A robot's turntable must turn 180° both ways and then stop. A swinging lever on the base makes that possible, and this is the lever.

It turns on a fixed 25 mm stud, 470 mm from the turntable's axis, and rests on a collar; heights count from that collar's top. The stud's journal is 20 mm long, under a washer, and has a 0.4 mm round at its foot. The boss round the stud is 50 mm across and ends at -6. Other ironwork lies at -20. A lug on the turntable, 48 mm wide, sweeps past between 255 and 338 mm from the turntable's axis, its underside at 0. It pushes the lever 18° aside, against one of two rubber buffers. These are 50 mm across, centred 105 mm from the stud at height 5, and push back with up to 49 kN. Open to dust and washing. 200 a year.

The lever is a beam: the lug pushes near its tip, the buffer holds it at 105 mm, and the stud takes the remainder, up to 17 kN. The largest bending is at the buffer, about 17 kN x 105 mm = 1.8 kN m. There the blade is 36 mm high and 37 wide, which gives some 215 MPa. That calls for heat-treated 42CrMo4, milled from a block and painted, except in the bore: a coat of 0.08 mm would take 0.16 mm there, more than the 0.1 mm of play. The bore is greased instead, against water and dust.

Its outline tapers from a 28 mm radius round the stud to 14 mm at the tip, 158 mm out. Even when swung aside, the tip reaches within 310 mm of the turntable's axis and so stays well in the lug's way.

The hub is 19.5 mm thick, so it turns freely under the washer. From 32 mm out the blade drops by 16.5 mm, to cover more of the buffer. The step clears the boss, and the underside clears the ironwork by 3.5 mm. The bore is 25.1 mm, with a 0.5 mm chamfer at both ends. A sharp lower edge would ride on the round at the stud's foot and hold the lever some 0.2 mm off the collar. The chamfer opens the bore to a radius of 13.05 mm there, and the round ends at 12.9.

The blade's long edges are rounded by 2 mm, above and below. The buffer stands 10.5 mm higher than the blade and reaches 3.5 mm lower, so in a hard stop sharp edges would cut into its rubber. The upper round runs on about the hub.

The part in FreeCAD (millimetres):

```python
"""Stop dog."""

import math
import FreeCAD as App
import Part
from FreeCAD import Vector

DOG_HUB, DOG_TIP, DOG_LENGTH = 28, 14, 158
STUD = 25
DOG_THICK, DOG_BLADE = 19.5, 16.5  # at its hub, and how much further down its blade reaches, to cover the buffers
DOG_BORE = STUD + 0.1  # pivot bore, H7
DOG_MOUTH = 0.5  # lead-in chamfer at both ends; the lower one clears the round at the stud's foot
DOG_STEP = DOG_HUB + 4  # its blade begins this far from the stud, at a straight step
DOG_EDGE = 2  # rounds its outline above and below, so that it doesn't cut the buffers

# The outline wraps the hub and the tip; its sides touch both circles
nx = -(DOG_HUB - DOG_TIP) / DOG_LENGTH
ny = math.sqrt(1 - nx ** 2)
hub_back = Vector(DOG_HUB * nx, DOG_HUB * ny, -DOG_BLADE)
hub_front = Vector(DOG_HUB * nx, -DOG_HUB * ny, -DOG_BLADE)
tip_back = Vector(-DOG_LENGTH + DOG_TIP * nx, DOG_TIP * ny, -DOG_BLADE)
tip_front = Vector(-DOG_LENGTH + DOG_TIP * nx, -DOG_TIP * ny, -DOG_BLADE)
outline = Part.Wire([
    Part.Arc(hub_front, Vector(DOG_HUB, 0, -DOG_BLADE), hub_back).toShape(),
    Part.LineSegment(hub_back, tip_back).toShape(),
    Part.Arc(tip_back, Vector(-DOG_LENGTH - DOG_TIP, 0, -DOG_BLADE), tip_front).toShape(),
    Part.LineSegment(tip_front, hub_front).toShape(),
])
dog = Part.Face(outline).extrude(Vector(0, 0, DOG_BLADE + DOG_THICK))

# Round the outline above and below
middle = (DOG_THICK - DOG_BLADE) / 2
dog = dog.makeFillet(DOG_EDGE, [e for e in dog.Edges if abs(e.CenterOfMass.z - middle) > 1])

# Clear the space below the hub
dog = dog.cut(Part.makeBox(2 * DOG_STEP, 2 * DOG_STEP, DOG_BLADE + 1,
                           Vector(-DOG_STEP, -DOG_STEP, -DOG_BLADE - 1)))

# Pivot bore with its chamfered mouths
dog = dog.cut(Part.makeCylinder(DOG_BORE / 2, DOG_THICK + 2, Vector(0, 0, -1)))
mouths = [e for e in dog.Edges
          if isinstance(e.Curve, Part.Circle) and abs(e.Curve.Radius - DOG_BORE / 2) < 1e-4]
result = dog.makeChamfer(DOG_MOUTH, mouths)
Part.show(result)
```
